The control box of an air-driven glove needs a connector in its 2 mm wall, into which a hose plug is pushed by hand. The wall's hole is 10.16 mm across with two flats 8.56 mm apart, in a round seat of 13.2 mm, which leaves 1.6 mm of wall at the hole's middle; the wall leans 2° inward toward its foot. The plug has a 5.9 mm nose 6 mm long, then a 3.2 mm sealing pin that ends 12.2 mm from the connector's mouth, and two sprung arms with hooks 8.6 mm apart that catch 2 mm behind the mouth; an O-ring of 3 x 1.5 mm seals on the pin, kept in by a bush with a 5.6 mm shank 2 mm long, of which the 1 mm next to the head is 5.9 mm across and melts in the weld, and a 6 mm head. Inside, a silicone tube of 2.5 mm bore leads on. Air is at +105 to -55 kPa, the plug goes on at about 8 N, comes off at about 20 N and may be twisted with 500 N mm; 20,000 a year.

PA6 is tough enough for a snap edge and can be welded to the O-ring's bush. The mould draws along the axis: jaws form the outside, and two cores the stepped bore.

**In the wall:** a 10 mm shank with flats 8.4 mm across keys into the hole against twisting. A 12.6 mm flange bears outside, and a clip in an 8 mm groove, 2 mm behind the flange's face, holds it inside, with about 0.1 mm of play where the leaning wall comes nearest.

**For the plug:** a bead of 9.8 mm stands on an 8.4 mm neck. Its front slopes at 30° and its back at 55°, so the hooks ride on more easily than they come off.

**For the seal:** the bore is 6.1 mm for the nose, then 5.6 mm for ring and bush. Between that and the 3.2 mm pin there is 1.2 mm for a 1.5 mm cord, a squeeze of one fifth.

At the back, a barb of 3.3 mm stretches the 2.5 mm tube by about a third.

CAD program (build123d, mm):

```python
"""Air socket, along x: its flange bears on the wall at x = 0, and its mouth is at x = 6."""

import math
from build123d import *

def tan(degrees):
    return math.tan(math.radians(degrees))


BARB_L = 7
BARB_D = 3.9
BARB_NECK = 3.6
BARB_TIP = 3.1
PIN_DRAFT = 0.6
NOZZLE_L = 6
NOZZLE_D = 3
SOCKET_D = 10
SOCKET_L = 8.5
SOCKET_FLANGE_D = 12.6
SOCKET_FLANGE_T = 1.5
SOCKET_BORE = 6.1
SOCKET_DEPTH = 12.6
SOCKET_FLATS = 8.4
SOCKET_SEAT = 2
SOCKET_CLIP_D = 8
SOCKET_CLIP_T = 1
SOCKET_MOUTH, SOCKET_NECK_D, BEAD_D, BEAD_AT, BEAD_W, BEAD_BACK, LEAD_IN = 6, 8.4, 9.8, 1.3, 0.6, 55, 30  # the bead lies so far behind the mouth; angles of its ramps
PLUG_PIN_D = 3.2
PLUG_BORE = 1.6
ORING_AT = 10.4
ORING_GROOVE = 2.1
ORING_GROOVE_D = 5.6
RETAINER_L = 2


def turned(outline, about="x"):
    """A round body about x or z, from (along, radius) points."""
    with BuildPart() as body:
        with BuildSketch(Plane.XY if about == "x" else Plane.ZX):
            Polygon((outline[0][0], 0), *outline, (outline[-1][0], 0), align=None)
        revolve(axis=Axis.X if about == "x" else Axis.Z)
    return body.part


def barb(x, length=BARB_L, d=BARB_D, neck=BARB_NECK, tip=BARB_TIP):
    """The outline of a hose barb that starts at x."""
    return [(x, neck / 2), (x + 0.5 * length, neck / 2), (x + 0.6 * length, d / 2), (x + length, tip / 2)]


GROOVE_FRONT = SOCKET_MOUTH - ORING_AT + ORING_GROOVE / 2


def socket_bore(past=0.0):
    """The socket's bore widens in steps: the pin's pocket, the seat of O-ring and retainer, and the guide of the plug's nose."""
    mouth, floor, pocket = SOCKET_MOUTH, SOCKET_MOUTH - SOCKET_DEPTH, PLUG_PIN_D / 2 + 0.2
    back, ledge = GROOVE_FRONT - ORING_GROOVE, GROOVE_FRONT + RETAINER_L
    bore = lambda x, more=0.0: (x, SOCKET_BORE / 2 + (x - ledge) * tan(PIN_DRAFT) + more)
    seat = [(floor, pocket), (back, pocket), (back, ORING_GROOVE_D / 2), (ledge - 0.2, ORING_GROOVE_D / 2), (ledge, ORING_GROOVE_D / 2 + 0.08), bore(ledge)]
    return turned([(-SOCKET_L - NOZZLE_L - past, PLUG_BORE / 2), (floor, PLUG_BORE / 2), *seat, bore(mouth - 0.9), bore(mouth, 0.35), bore(mouth + past + 1, 0.35)])


def socket_flats(across):
    """What two flats take off the socket's shank; each has a slight ridge along its middle, as draft."""
    with BuildPart() as flats:
        with BuildSketch(Plane.YZ):
            fall = SOCKET_D / 2 * tan(PIN_DRAFT)
            Polygon((-SOCKET_D, SOCKET_D), (-SOCKET_D, across / 2 - 2 * fall), (0, across / 2), (SOCKET_D, across / 2 - 2 * fall), (SOCKET_D, SOCKET_D), align=None)
        extrude(amount=-SOCKET_L)
        mirror(about=Plane.XY)
    return flats.part


neck, flange, front, back = SOCKET_D / 2, SOCKET_FLANGE_D / 2, -SOCKET_SEAT, -SOCKET_SEAT - SOCKET_CLIP_T - 0.05
nipple = [(-x, r) for x, r in barb(SOCKET_L, NOZZLE_L, NOZZLE_D + 0.3, NOZZLE_D + 0.1, NOZZLE_D)][::-1]
groove = [(back, neck), (back, SOCKET_CLIP_D / 2), (front, SOCKET_CLIP_D / 2), (front, neck)]
crest, rise = SOCKET_MOUTH - BEAD_AT, (BEAD_D - SOCKET_NECK_D) / 2
bead = [(SOCKET_FLANGE_T, SOCKET_NECK_D / 2), (crest - BEAD_W - rise / tan(BEAD_BACK), SOCKET_NECK_D / 2), (crest - BEAD_W, BEAD_D / 2), (crest, BEAD_D / 2), (SOCKET_MOUTH, BEAD_D / 2 - BEAD_AT * tan(LEAD_IN))]
body = turned([*nipple, (-SOCKET_L, neck - 0.5), (-SOCKET_L + 0.5, neck), *groove, (0, neck), (0, flange), (SOCKET_FLANGE_T - 0.4, flange), (SOCKET_FLANGE_T, flange - 0.4), *bead])
bore, flats = socket_bore(), socket_flats(SOCKET_FLATS)
with BuildPart() as socket:
    add(body)
    add([bore, flats], mode=Mode.SUBTRACT)

result = socket.part
```
